On its way down an exoskeleton's leg, an 11 mm cable must be kept near the thigh yet slide freely lengthwise as the hip bends. The guide stands on the flat front face of an aluminium hinge head, glued into a hole 4.1 mm across and 7.2 mm deep. With that hole as datum, the cable passes 30 mm ahead of the face and 13 mm outward, running down the leg. It is threaded through end first, and must not slip out sideways when a hand or a chair catches it. Loads are only tugs on the cable. Make 160 a year, for indoor use with frequent wiping.

A ring of bare wire does this with one piece, and leaves no sharp edge in reach. It is 4 mm stainless 304, bent cold, which needs no coating that a sliding cable could rub off.

The wire starts 7 mm deep in the hole, runs 46 mm forward, turns outward, comes back and turns in again. Inside, the loop measures 28 × 22 mm round a cable of 11 mm, so the cable can wander as the hip moves. The free end stops 4 mm short of the straight stem. That gap is far too small for the cable to escape, and the loop needs no weld. Cut square, this end could scratch a hand, snag a cloth or nick the cable as it is threaded, so its rim is rounded to a radius of 1 mm.

All three bends lie in one plane and share a centre-line radius of 11 mm, so one former makes them all. The same piece serves either leg when turned over.

The model, in CadQuery:

```python
"""Cable guide."""

import cadquery as cq

WIRE_D = 4
CABLE_GUIDE_R = 11


def make_cable_guide():
    r = CABLE_GUIDE_R
    path = (
        cq.Workplane("XY")
        .moveTo(-7, 0)
        .lineTo(46 - r, 0)
        .tangentArcPoint((46, r), relative=False)
        .lineTo(46, 26 - r)
        .tangentArcPoint((46 - r, 26), relative=False)
        .lineTo(14 + r, 26)
        .tangentArcPoint((14, 26 - r), relative=False)
        .lineTo(14, 6)
    )
    return (
        cq.Workplane("YZ", origin=(-7, 0, 0))
        .circle(WIRE_D / 2)
        .sweep(path)
        .faces("|Y")
        .edges()
        .fillet(1)  # the free end's rim, in reach of hands and cable
    )


result = make_cable_guide()
```
